Two lock bars latch a breaker truck to its panel, one at each side. Whoever draws in one bar must draw in the other too, to have a hand free for pulling. This lever reverses the motion between the left bar and a link to the right one. Millimetres from its pivot, seen from the front, with both bars out.
- Pivot: a fixed shoulder screw, 7.95 in diameter, with 8.77 between its head and the beam's web.
- Left bar: top edge 11 below. A notch in it, 10.3 wide and centred 6 to the left, goes down to 21 below. The bar moves 12 to the right.
- Link: its pin, an M6 shoulder screw with 9 of thread over a 1.6 washer, sits 6 to the right and 13.75 above, and must move 12 to the left.
- Force: up to 14 N on each arm, from the bars' spring.
- Indoors, unlubricated; 1,500 a year.

Equal and opposite travel calls for two equal arms. The link's pin fixes them at 15 mm, and 12 mm of travel then turns the lever by 23.6 degrees to either side of upright.

I cut it from 7.94 mm S235 plate by laser and zinc-plate it. With 14 N an arm, strength doesn't count; the thickness comes from the fittings. It leaves 0.8 mm of play under the pivot screw's head, and it holds the 7.4 mm of thread that the link's screw has left below its washer, so the screw's end can't touch the web.

The lower arm ends in a 10 mm round foot, which rolls in the bar's notch with 0.3 mm of play. The foot rises and falls by 1.25 mm over the stroke, and at its lowest it still clears the notch's floor by 1 mm. A 6 mm neck above it keeps the arm off the notch's edges when it leans.

The pivot hole is drilled to 8.2 mm, so it turns freely without grease.

The model, in CadQuery:

```python
"""Lock rocker. With the lock link it moves each lock bar against the other, so that one hand frees the truck and the other pulls it."""

from math import acos, cos, degrees, radians, sin
import cadquery as cq


def polar(radius, angle, centre=(0, 0)):
    return centre[0] + radius * cos(radians(angle)), centre[1] + radius * sin(radians(angle))


CENTRE = (0, 0)
T_PAWL = 7.94
PIVOT_D = 8
ROCKER_ARM = 15
ROCKER_BALL = 10

foot, eye = (0, -ROCKER_ARM), (0, ROCKER_ARM)
base = cq.Workplane("XY", origin=(0, 0, -T_PAWL / 2))

# A lever's arm: two round ends and their tangents.
spread = degrees(acos((8 - 7) / ROCKER_ARM))
arm = (
    base.moveTo(*polar(8, 90 + spread))
    .threePointArc(polar(8, 270), polar(8, 90 - spread))
    .lineTo(*polar(7, 90 - spread, eye))
    .threePointArc(polar(7, 90, eye), polar(7, 90 + spread, eye))
    .close()
    .extrude(T_PAWL)
)

neck = base.center(0, -ROCKER_ARM / 2).rect(6, ROCKER_ARM).extrude(T_PAWL)
ball = base.center(*foot).circle(ROCKER_BALL / 2).extrude(T_PAWL)

# A radius in each inside corner, at both ends of the neck.
rocker = (
    arm.union(neck)
    .union(ball)
    .edges("|Z")
    .edges(cq.selectors.BoxSelector((-4, -12, -T_PAWL), (4, -7, T_PAWL)))
    .fillet(1)
)

rocker = rocker.faces(">Z").workplane(origin=(*CENTRE, 0)).hole(PIVOT_D + 0.2)
rocker = rocker.faces(">Z").workplane(origin=(*eye, 0)).hole(6)

result = rocker
```
